Inside the relay's snap switch a small plate tips from one side to the other, pulled down by a coil spring. Design what the plate tips on and the spring hooks into.

Datum: floor of the plastic seat, on the spring's axis; the plate swings in x.
- Seat: x -3 to 1.5, y ±2.87, walls 3 mm high. The floor is open under the hook.
- Plate: 0.3 mm thick. Its lower edges bear at z 8.8, between 1.9 and 3.1 mm either side of the middle; beyond that, horns reach 1 mm lower. It leans 15° toward +x and 7° the other way.
- Spring: 0.5 mm wire, 3.2 mm outside, pulls with 10 N. It hooks in at floor level.
- A 3.4 mm wide lever nose presses the spring sideways at z 6.6, with 2.9 N.

The plate must tip with little friction and without wandering. 200,000 a year.

A U-shaped stamping takes both ends of the spring's pull: the hook draws its base up while the plate presses its uprights down. The 10 N thus stay within the metal, and the plastic seat bears only side forces.

The U is 5.8 mm wide in 0.6 mm stainless 304. This leaves 4.6 mm inside for coil and nose, and 0.2 mm to the plate's horns, which keep the plate in line.

Each upright has a V-groove with a 0.15 mm root radius, half the plate's thickness, in which the plate's edge rocks. Its flanks lean 31°, so the plate clears them at 15°. Toward +x the uprights widen to 2.2 mm at the top, which leaves 1.4 mm of metal beside the groove.

A 1 mm hole and a notch in the base leave a 1 mm bar for the hook. Across them 2.5 mm of width remain: 10 × 4.6/4/0.15 = 77 MPa.

Small barbs on the uprights' edges bite into the seat, so the part is simply pressed in.

The model, in FreeCAD:

```python
"""Toggle support. About the spring's lower hook"""

import FreeCAD as App
import Part
from FreeCAD import Vector

WALL = 1.2
TOOTH = 0.15  # barbs on what is pressed into plastic
SIDES = (-1, 1)
STEP_Z = 41.5
FLOOR_Z = STEP_Z + WALL
TOGGLE_Z = 51.5
TOGGLE_T = 0.3
HOOK_EYE_D = 1
SUPPORT_T, SUPPORT_W, SUPPORT_X = 0.6, 5.8, (-3, 1.5)


def about(middle, size):
    return middle - size / 2, middle + size / 2


def prism(span, corners):
    """An outline in x and z, extruded over a span of y."""
    points = [Vector(x, span[0], z) for x, z in corners]
    face = Part.Face(Part.makePolygon(points + points[:1]))
    return face.extrude(Vector(0, span[1] - span[0], 0))


def bend(shape, radius):
    """Rounds the two bottom edges that run along x."""
    bottom = shape.BoundBox.ZMin + 0.01
    edges = [e for e in shape.Edges if e.CenterOfMass.z < bottom and abs(e.CenterOfMass.y) > 0.01]
    return shape.makeFillet(radius, edges)


def teeth(span, edges, at):
    """A barb on each of two opposite edges."""
    return [prism(span, [(edge, at - 0.7), (edge + side * TOOTH, at + 0.3), (edge, at + 0.5)])
            for edge, side in zip(edges, SIDES)]


t, pivot = SUPPORT_T, TOGGLE_Z - FLOOR_Z

# sheet bent to a U
outside = prism(about(0, SUPPORT_W), [
    (SUPPORT_X[0], 0), (SUPPORT_X[1], 0), (SUPPORT_X[1], pivot - 4), (2.2, pivot + 1), (SUPPORT_X[0], pivot + 1)])
inside = Part.makeBox(10, SUPPORT_W - 2 * t, pivot + 2, Vector(-5, -SUPPORT_W / 2 + t, t))
support = bend(outside, 2 * t).cut(bend(inside, t))

barbs = []
for side in SIDES:
    barbs += teeth(about(side * (SUPPORT_W - t) / 2, t), SUPPORT_X, 2)
support = support.multiFuse(barbs).removeSplitter()

# V-grooves for the toggle plate
groove = prism((-SUPPORT_W, SUPPORT_W), [(0, pivot - TOGGLE_T), (1.15, pivot + 1.6), (-1.15, pivot + 1.6)])
groove = groove.makeFillet(TOGGLE_T / 2, [e for e in groove.Edges if e.CenterOfMass.z < pivot - TOGGLE_T + 0.01])
support = support.cut(groove)

# the hook goes round the bar between this hole and the notch
hole = Part.makeCylinder(HOOK_EYE_D / 2, t, Vector(-HOOK_EYE_D, 0, 0))
notch = Part.makeBox(SUPPORT_X[1] - HOOK_EYE_D / 2, HOOK_EYE_D, t, Vector(HOOK_EYE_D / 2, -HOOK_EYE_D / 2, 0))
support = support.cut(hole).cut(notch)

result = support.removeSplitter()
Part.show(result)
```
